This plate is the top of the carriage that moves a 1.3 t robot arm along a floor track. Datum: swing axis on the top face; x across the track, y along it.

- Arm base on top: eight M24 bolts at x ±360, y ±245 and x ±285, y ±310, reaching 41 mm down. Ø16 pins at (322, 277) and (−322, −277). Flat within 0.2 mm.
- Below: two bars, 240 wide and 780 long in y, centred at x ±475, welded on.
- Rear edge, x −595, 25 mm down: M12 for the tow frame at y −305, −270, 225 and 260; M10 cable clamp at y −112.
- Earth stud M8 at (−555, −250).
- The track's cover passes 60 mm below the top face.

A hard stop brings 25 kNm of overturning moment. Hosed down. 40 a year.

The base needs a flat, stiff seat with deep threads, so I use solid S235 plate, 1,190 by 780 mm and 50 mm thick when finished. The M24 threads go right through the plate and hold the bolts over 41 mm, so no nuts are needed where nobody can reach. The four at x ±360 come out on the bars, whose inner edges lie at x ±355. Those four must be drilled 20 mm on into the 40 mm bars, so that the tap can run out and the bolts don't bottom; the model still ends them at the plate's underside. Ten millimetres stay free above the track's cover.

Half of the 25 kNm goes to each side. Across the plate, less two bolt holes, 12.5 kNm gives about 41 MPa.

Welding the bars on will warp the plate, so the order of work matters. It is flame-cut from 60 mm stock and milled flat underneath for the bars. After welding it is stress-relieved at 600 °C. Only then is the top milled, tapped and reamed, which gives the base its 0.2 mm.

The tow frame and cable clamp screw into the rear edge at mid-thickness, where there is metal enough on both sides. Hands and hoses pass the edges. Rounding only the four upright corners, by 2 mm, would leave the long edges sharp. So the edges round the top face are broken by 1 mm too, once that face is milled, and so are the two lower edges over the 710 mm between the bars. Where the bars lie flush with the plate, its lower edge stays square: a bevel there would leave a groove along the joint, which holds wash water.

The model, in CadQuery:

```python
"""Deck. z = 0 is the floor, on the swing axis; the top face, the brief's datum, is at z = 600."""

import cadquery as cq

DECK_Z = 600
PITCH = {8: 1.25, 10: 1.5, 12: 1.75}
TAP_DRILL = {8: 6.8, 10: 8.5, 12: 10.2}
REAM = 0.5  # a reamed hole is drilled so much under
DRILL_POINT = 0.3  # length of a 118 degree point, in diameters
DOWEL_D, DOWEL_L = 16, 50  # half in each piece

BASE_BOLTS = [(sx * x, sy * y) for sx in (-1, 1) for sy in (-1, 1) for x, y in ((360, 245), (285, 310))]
FOOT_AT = (322, 277)
BASE_DOWELS = [(s * FOOT_AT[0], s * FOOT_AT[1]) for s in (-1, 1)]
POWER_SOCKET_Y = -112
DECK_EARTH = (-555, -250)
DECK_L, DECK_W, DECK_T, DECK_CORNER = 1190, 780, 50, 2
DECK_EDGE, BAR_W = 1, 240  # bevel of the free edges; width of the bars below, which lie flush with the plate's ends
TOW_Y = (-360, 170)
LUG_SCREWS = (55, 90)
SCREW_Z = 575


def drilled(plane, at, d, depth, core, end):
    """Holes of diameter d to depth, on a core drilled to end, with the drill's point beyond."""
    room = (
        cq.Workplane("XZ")
        .polyline([(0, 0), (d / 2, 0), (d / 2, -depth), (core / 2, -depth)])
        .lineTo(*((core / 2, -end) if end > depth else (0, -end - core * DRILL_POINT)))
    )
    if end > depth:
        room = room.lineTo(0, -end - core * DRILL_POINT)
    tool = room.close().revolve(360, (0, 0, 0), (0, 1, 0)).val()
    return cq.Workplane(plane).pushPoints(at).eachpoint(lambda loc: tool.moved(loc), True)


def tapped(plane, at, size, depth):
    return drilled(plane, at, size, depth, TAP_DRILL[size], depth + 3 * PITCH[size])


top = cq.Plane((0, 0, DECK_Z), (1, 0, 0), (0, 0, 1))
end_face = cq.Plane((-DECK_L / 2, 0, SCREW_Z), (0, 1, 0), (-1, 0, 0))

deck = (
    cq.Workplane("XY", origin=(0, 0, DECK_Z - DECK_T))
    .box(DECK_L, DECK_W, DECK_T, centered=(True, True, False))
    .edges("|Z")
    .fillet(DECK_CORNER)
    .faces(">Z")
    .edges()
    .chamfer(DECK_EDGE)
)

# the lower edges, between the bars only: a square cutter, turned by 45 degrees
deck = deck.cut(
    cq.Workplane("YZ", origin=(BAR_W - DECK_L / 2, 0, DECK_Z - DECK_T))
    .pushPoints([(-DECK_W / 2, 0), (DECK_W / 2, 0)])
    .polygon(4, 2 * DECK_EDGE)
    .extrude(DECK_L - 2 * BAR_W)
)

deck = deck.cut(cq.Workplane(top).pushPoints(BASE_BOLTS).circle(24 / 2).extrude(-DECK_T))
dowel_depth = DOWEL_L / 2 + 1
deck = deck.cut(drilled(top, BASE_DOWELS, DOWEL_D, dowel_depth, DOWEL_D - REAM, dowel_depth))
deck = deck.cut(tapped(end_face, [(POWER_SOCKET_Y, 0)], 10, 16))
deck = deck.cut(tapped(top, [DECK_EARTH], 8, 14))
deck = deck.cut(tapped(end_face, [(y + u, 0) for y in TOW_Y for u in LUG_SCREWS], 12, 26))

result = deck
```
